On a spraying drone the liquid tank is tied to the battery tray above it by four M5 screws, and each screw needs something to keep the two apart. With heights from the ground, the tank's top is at 381 mm; a nut with a flat head 10 mm across and 1 mm thick sits on it. The tray's underside is at 420 mm, with a 5.5 mm hole for the screw. The tank's weight rests on rails below, so the load here is the screw's tightening force, about 2 kN. Spray and rinse water reach the spot. Quantity: 600 a year.

The gap from nut head to tray is 420 − 382 = 38 mm, and the piece only has to stand in it under compression. I saw it from 10 x 2 mm aluminium tube, 6061-T6. The 10 mm outside matches the nut's head, so the force goes into metal and never presses on the plastic tank. The 6 mm bore clears the M5 screw by half a millimetre all round.

The section is 50 mm², so 2 kN makes 40 MPa, far below yield. Square ends matter more than the bore, since a skewed one would bend the screw. The pieces are tumbled to take off the saw's burrs, then anodised against the spray.

The part in CadQuery (millimetres):

```python
"""Tank spacer; z = 0 is its lower end, on the nut's head, 382 mm above the ground."""

import cadquery as cq

LEG_D = 18
SIDE_RAIL_Z = 411
TRAY_Z = SIDE_RAIL_Z + LEG_D / 2
TANK_TOP = 381
RIVET_NUT_HEAD = 1
TANK_SPACER_D = 10
TANK_SPACER_WALL = 2
TANK_SPACER_L = TRAY_Z - TANK_TOP - RIVET_NUT_HEAD

result = (
    cq.Workplane("XY")
    .circle(TANK_SPACER_D / 2)
    .circle(TANK_SPACER_D / 2 - TANK_SPACER_WALL)
    .extrude(TANK_SPACER_L)
)
```
